Two hinged jaws shape the water jet at a monitor's muzzle. One pin design should serve six small joints of their linkage, so we need 240 a year.

At four joints a link, 8 mm thick with a bronze bush of 12.08 mm bore, swings on the outside of a jaw's arm. The arm is 16 mm thick with a reamed 12.00 mm hole, and the link needs 0.5 mm of play on both faces. The load is up to 5.5 kN, across the pin.

At the other two joints a fixed lug with the same 8 mm bush carries the clamp of the jaws' actuator. The clamp has the same 12.00 mm hole and starts 1 mm inside the lug. The actuator's body lies 25 mm in from the lug's outer face and mustn't be touched. The load there is 2.9 kN.

The joints are always wet and move slowly.

I want no clips or threads on something this small in spray, so the pin holds by its own fit. The shank is 12.03 mm: a press fit in the 12.00 mm hole, and still free in the 12.08 mm bush. One plain diameter does both jobs.

A head of 18 × 3 mm keeps the link on. The shank is 25 mm long: 0.5 + 8 + 0.5 + 16. Its end is then flush with the arm's inner face. At the actuator the same pin, with the same play under its head, stops 0.5 mm short of the body.

With the link slid out against the head, its load acts 5 mm outside the arm: 5.5 kN × 5 mm = 27.5 N·m on 171 mm³, which is 161 MPa. Stainless 304 yields at about 205 and doesn't rust in the bush. The pins are turned from bar, parted off and faced, with a 0.8 mm chamfer to start the press.

The model, in build123d:

```python
"""Link pin."""

from math import dist
from build123d import *

HULL = 8
PIVOT_FACE = 102
ARM_T = 16
PIVOT_D = 16
PIVOT_SUNK = 20
LINK_PIN_D = 12
END_PLAY = 0.5


def chamfered(profile):
    """A half section of (r, z) or (r, z, chamfer) as plain corners."""
    out = []
    for before, p, after in zip([profile[-1], *profile], profile, [*profile[1:], profile[0]]):
        out += [tuple(a + (b - a) * p[2] / dist(p[:2], q[:2]) for a, b in zip(p[:2], q)) for q in (before, after)] if len(p) > 2 else [p]
    return out


def turned(profile, plane=Plane.XY, mode=Mode.ADD):
    """A half section, revolved about the plane's normal."""
    with BuildSketch(Plane(plane.origin, x_dir=plane.x_dir, z_dir=-plane.y_dir)) as s:
        with BuildLine():
            Polyline(*chamfered(profile), close=True)
        make_face()
    revolve(s.sketch, Axis(plane.origin, plane.z_dir), mode=mode)


ARM_OUT = PIVOT_FACE + 1 + ARM_T
PINS = {"Pivot pin": (PIVOT_D - 0.02, ARM_OUT + END_PLAY - PIVOT_FACE + PIVOT_SUNK - 1, 20), "Link pin": (LINK_PIN_D + 0.03, ARM_T + HULL + 2 * END_PLAY, 18)}


def pin_profile(name):
    d, length, head = PINS[name]
    return [(0, -length), (d / 2, -length, 0.8), (d / 2, 0), (head / 2, 0), (head / 2, 3, 0.8), (0, 3)]


with BuildPart() as p:
    turned(pin_profile("Link pin"))

result = p.part
```
